Design a contact that links a copper track inside a power module to a flat land on the customer's board. A module has 54, so we need 5.4 million a year.

Heights are from the track. The clamped board lies at 15.02 mm. Each contact stands in a plastic shaft, at least 2.15 mm wide, that runs from 1.30 mm on one side of the contact axis to 2.35 mm on the other. At 13.42 mm a ledge closes the shaft down to a mouth 2.73 x 2.23 mm, centred on the axis.

Before the board arrives, the contact must stay captive and already press on the track. Clamped, it should give at least 2 N and carry 19 A peaks. The board comes off for repairs, and the contact must then return. The heat sink nearby reaches 90 °C.

A strip folded into a meander gives travel with a short current path. I use hardened beryllium copper, 2.05 x 0.17 mm, blanked, folded on a multi-slide and silver plated. About 28 mm carries current at some 2.8 mΩ, so 19 A costs 1.0 W.

The top run bears under the ledge, which keeps the contact captive with 0.4 mm of preload. The arched head, narrowed to 1.8 mm, passes the mouth and stands 0.9 mm above the board's plane. I estimate 3 N when clamped.

Head and foot share one axis, and the far uprights stand 2.2 mm from it. The bending stress there is 6.6 N·mm / 0.0099 mm³ = 670 MPa, below the 750 MPa yield. The contact relies on the housing to stop the board.

The folds have an inside radius of 0.5 mm, three times the thickness. Both ends are round, so they slide without digging in.

The model, in build123d:

```python
"""Contact spring."""

from math import cos, radians, sin
from build123d import *

HEIGHT = 16
COPPER = 0.3
CERAMIC = 0.38
CERAMIC_TOP = COPPER + CERAMIC
COPPER_TOP = CERAMIC_TOP + COPPER
STRIP = 0.17
STRIP_W = 2.05
HEAD_W = 1.8
FOOT_W = 1.2
STROKE = 0.9
HEAD_R, FOOT_R, FOLD_R, REACH, NECK, TAIL, TOE = 1.1, 1.15, 0.6, 2.2, 0.8, 0.2, 30
LIMBS, HEAD_L, FOOT_L = (2.8, 2.8, 1.8), 6.6, 1.5  # the uprights between the four runs; the narrow ends, along the strip
RUN = FOOT_R + REACH - 2 * FOLD_R
LEDGE_Z = HEIGHT + STROKE - HEAD_R - NECK - FOLD_R
LEG = LEDGE_Z - COPPER_TOP - STRIP - FOOT_R - 7 * FOLD_R - sum(LIMBS)
SPRING_START = Vector(0, STRIP / 2 + FOOT_R) + Vector(TAIL, -FOOT_R).rotate(Axis.Z, TOE)
SPRING_MOVES = [(TAIL, -90 - TOE, FOOT_R), (LEG, -90, FOLD_R), (RUN, 90, FOLD_R), (LIMBS[0], 90, FOLD_R),
                (RUN, -90, FOLD_R), (LIMBS[1], -90, FOLD_R), (RUN, 90, FOLD_R), (LIMBS[2], 90, FOLD_R),
                (RUN + HEAD_R - FOOT_R, -90, FOLD_R), (NECK, -180, HEAD_R), (TAIL, 0, 0)]


def trail(start, heading, moves):
    """Straights and arcs in the XZ plane."""
    at, way = Vector(start), Vector(cos(radians(heading)), sin(radians(heading)))
    with BuildLine() as path:
        for straight, turn, radius in moves:
            at = Line(at, at + way * straight) @ 1
            if turn:
                at, way = JernArc(at, way, radius, turn) @ 1, way.rotate(Axis.Z, turn)
    return Plane.XZ * path.wire()


def make_contact_spring():
    """As fitted: the top run bears under the ledge, which preloads the foot on its copper."""
    path = trail(SPRING_START, 180 + TOE, SPRING_MOVES)
    heel, shoulder = FOOT_L / path.length, 1 - HEAD_L / path.length
    with BuildPart() as spring:
        for start, end, width in ((0, heel, FOOT_W), (heel, shoulder, STRIP_W), (shoulder, 1, HEAD_W)):
            with BuildSketch(Plane(path @ start, x_dir=(0, 1, 0), z_dir=path % start)):
                Rectangle(width, STRIP)
            sweep(path=path.trim(start, end))
    return spring.part


result = make_contact_spring(**how)
```
